This frame carries a letter scale's plate and hangs on a knife edge. Datum: middle of the edge; y along it, z up.

- **Knife:** 48.7 long, on a 3 mm beam whose tail reaches z = -9.
- **Bearings at y = ±20:** heads 8.8 across, tops at z = 3; 2.85 mm shanks up to z = 11, to be locked but removable.
- **Thrust strips:** 0.5 thick, 12 wide, between head and frame, then bent down (inside radius 2) to z = -12, inner faces at y = ±24.5.
- **Plate:** 84 x 118, at z = 18, on 5 x 6 mm studs at y = ±20.
- **Stem:** 4 x 5 mm shank from below, shoulder at z = -48; a 3.4 mm rod continues upwards. It can pull 17 N.
- **Shot:** room for 30 g at 4.7 g/cm³, under a 23 mm lid at z = -21.
- **Base:** a 26 mm bore below a rim at z = -32.7, on which the frame lands.

Load 4.5 N. 2,000 a year; foundry, no dies.

The beam's tail must pass through the middle, so the frame is a U, 58 mm wide outside with arms 4 mm thick. The shot cup sits at the bottom of the U. I cast it in grey iron in sand, with the parting through both arms, then mill the working faces and enamel the rest black.

The cup is bored 20 mm and 22 mm deep. Round the rod that gives 6.7 cm³, or 31 g of shot. Its lower part is milled to 23 mm, 1.5 mm clear in the base's bore, and the flats above it land on the rim.

Inside each arm a 9 mm lug takes the bearing's shank in a 3 mm hole from below and the stud in a 5 mm bore from above. An M3 screw from the side locks the shank. The inner faces are milled 50 mm apart to back the strips. Towards the top the arms flare to about 27 mm, to steady the plate.

CAD program (CadQuery, mm):

```python
"""Yoke."""

import cadquery as cq
from math import radians, sin, tan

FULCRUM_Z, ARM, SWING = 96, 44, 3
DRAFT = 1.1
STOCK = 2
FILLET = 2
TURRET_Z = 61
LIP_R = 1
SCREW_D = 3
THRUST_Y = 24.5
BEARING_D = 3
BEARING_Y = 20
SET_SCREW_Z = 7.5
HEAD_Z = 3
THRUST_T = 0.5
THRUST_R = 2
THRUST_DOWN = 12
YOKE_W, YOKE_T, YOKE_R, YOKE_TOP, YOKE_BOTTOM, CROTCH_Z, CROTCH_R = 58, 4, 16, 18, -34, -28.5, 11
YOKE_FLARE = [(5, YOKE_BOTTOM - 1), (7.2, -5), (14.5, YOKE_TOP + STOCK)]
LUG_D, PAD_W, PAD_STOCK = 9, 8, 1.2
CUP_D, CUP_TOP, CUP_BLEND = 24, -21, 1.5
CUP_LOWER_D, CUP_CONE, CUP_FOOT, CUP_FOOT_D, CUP_BORE, CUP_DEPTH = 23, -43.5, -48, 7, 20, 22
STUD_D = 5
STUD_L = 6
SHANK_D = 4
DROP = ARM * sin(radians(SWING))
LANDING, LUG_Z = TURRET_Z - (FULCRUM_Z - DROP), HEAD_Z + THRUST_T


def yoke_casting():
    top, inside = YOKE_TOP + STOCK, YOKE_W / 2 - YOKE_T
    crown = YOKE_R * tan(radians(DRAFT))
    outline = cq.Sketch().rect(YOKE_W, 2 * (YOKE_TOP - YOKE_BOTTOM)).vertices().fillet(YOKE_R).reset()
    opening = cq.Sketch().rect(2 * inside, 2 * (YOKE_TOP - CROTCH_Z)).vertices().fillet(CROTCH_R).reset()
    plane = cq.Workplane("YZ", origin=(0, 0, YOKE_TOP))
    yoke = (
        plane.placeSketch(outline).extrude(YOKE_R, taper=DRAFT)
        .cut(cq.Workplane("YZ", origin=(0, 0, YOKE_TOP)).placeSketch(opening).extrude(YOKE_R, taper=-DRAFT))
        .mirror("YZ", union=True)
    )
    # Lugs for the bearings
    lug = (
        cq.Workplane("XY", origin=(0, 0, LUG_Z - STOCK))
        .moveTo(LUG_D / 2, inside + YOKE_T / 2)
        .lineTo(LUG_D / 2, BEARING_Y)
        .threePointArc((0, BEARING_Y - LUG_D / 2), (-LUG_D / 2, BEARING_Y))
        .lineTo(-LUG_D / 2, inside + YOKE_T / 2)
        .close()
        .extrude(top)
    )
    yoke = yoke.union(lug).union(lug.mirror("XZ"))
    yoke = (
        yoke.edges("|Z")
        .filter(lambda e: abs(abs(e.Center().x) - LUG_D / 2) < 0.01 and abs(e.Center().y) > inside)
        .fillet(FILLET)
    )
    # The arms flare toward the plate
    flare = (
        cq.Workplane("XZ")
        .moveTo(0, YOKE_FLARE[0][1])
        .lineTo(*YOKE_FLARE[0])
        .lineTo(*YOKE_FLARE[1])
        .tangentArcPoint(YOKE_FLARE[2], relative=False)
        .lineTo(0, top + crown)
        .mirrorY()
        .extrude(YOKE_W, both=True)
    )
    yoke = (
        yoke.intersect(flare)
        .edges()
        .filter(lambda e: abs(e.Center().x) > LUG_D / 2 + FILLET and e.Center().z < YOKE_TOP)
        .fillet(LIP_R)
    )
    # Balance cup, blended into the bow
    cup = (
        cq.Workplane("XZ")
        .polyline([(0, CUP_CONE), (CUP_D / 2, CUP_CONE), (CUP_D / 2, CUP_TOP + STOCK - 2 * crown), (0, CUP_TOP + STOCK)])
        .close()
        .revolve(360, (0, 0, 0), (0, 1, 0))
    )
    front, back = (
        cq.selectors.BoxSelector(
            (-CUP_D / 2, side * CUP_D / 4, YOKE_BOTTOM - 1),
            (CUP_D / 2, side * (CUP_D / 2 + 0.5), CROTCH_Z + 1),
            boundingbox=True,
        )
        for side in (-1, 1)
    )
    yoke = yoke.union(cup).edges(front + back).fillet(CUP_BLEND)
    # The cup's lower part and the seats of the thrust plates, with stock for milling
    lower = CUP_LOWER_D / 2 + PAD_STOCK
    foot = (
        cq.Workplane("XZ")
        .polyline([(0, CUP_FOOT - STOCK), (CUP_FOOT_D / 2, CUP_FOOT - STOCK + crown), (lower, CUP_CONE),
                   (lower, LANDING - 0.5), (0, CROTCH_Z)])
        .close()
        .revolve(360, (0, 0, 0), (0, 1, 0))
    )
    pads = (
        cq.Workplane("XY", origin=(0, 0, -THRUST_DOWN))
        .pushPoints([(0, inside), (0, -inside)])
        .rect(PAD_W, 2 * PAD_STOCK)
        .extrude(THRUST_DOWN + LUG_Z)
    )
    return yoke.union(foot).union(pads)


yoke = yoke_casting().intersect(
    cq.Workplane("XY", origin=(0, 0, CUP_FOOT)).rect(2 * YOKE_W, 2 * YOKE_W).extrude(YOKE_TOP - CUP_FOOT)
)

# Seats of the bearings and thrust plates
corner = THRUST_R + THRUST_T
seat_h = LUG_Z + THRUST_DOWN + corner
yoke = yoke.cut(
    cq.Workplane("XY")
    .box(2 * CUP_D, 2 * (THRUST_Y + THRUST_T), seat_h)
    .edges("|X")
    .fillet(corner)
    .translate((0, 0, LUG_Z - seat_h / 2))
)

# Flats that land on the turret, and the part of the cup that hangs in it
yoke = yoke.cut(
    cq.Workplane("XY", origin=(0, 0, LANDING)).circle(YOKE_W / 2).circle(CUP_LOWER_D / 2).extrude(-CUP_D)
)
yoke = yoke.cut(cq.Workplane("XY", origin=(0, 0, CUP_TOP)).circle(CUP_D / 2 + 1).extrude(2 * STOCK))
yoke = (
    yoke.copyWorkplane(cq.Workplane("XY", origin=(0, 0, CUP_TOP)))
    .pushPoints([(0, 0)])
    .cboreHole(SHANK_D, CUP_BORE, CUP_DEPTH, CUP_TOP - CUP_FOOT)
)
yoke = (
    yoke.copyWorkplane(cq.Workplane("XY", origin=(0, 0, YOKE_TOP)))
    .pushPoints([(0, BEARING_Y), (0, -BEARING_Y)])
    .cboreHole(BEARING_D, STUD_D, STUD_L, YOKE_TOP)
)
yoke = yoke.cut(
    cq.Workplane("YZ")
    .pushPoints([(BEARING_Y, SET_SCREW_Z), (-BEARING_Y, SET_SCREW_Z)])
    .circle(SCREW_D / 2)
    .extrude(-LUG_D)
)

result = yoke
```
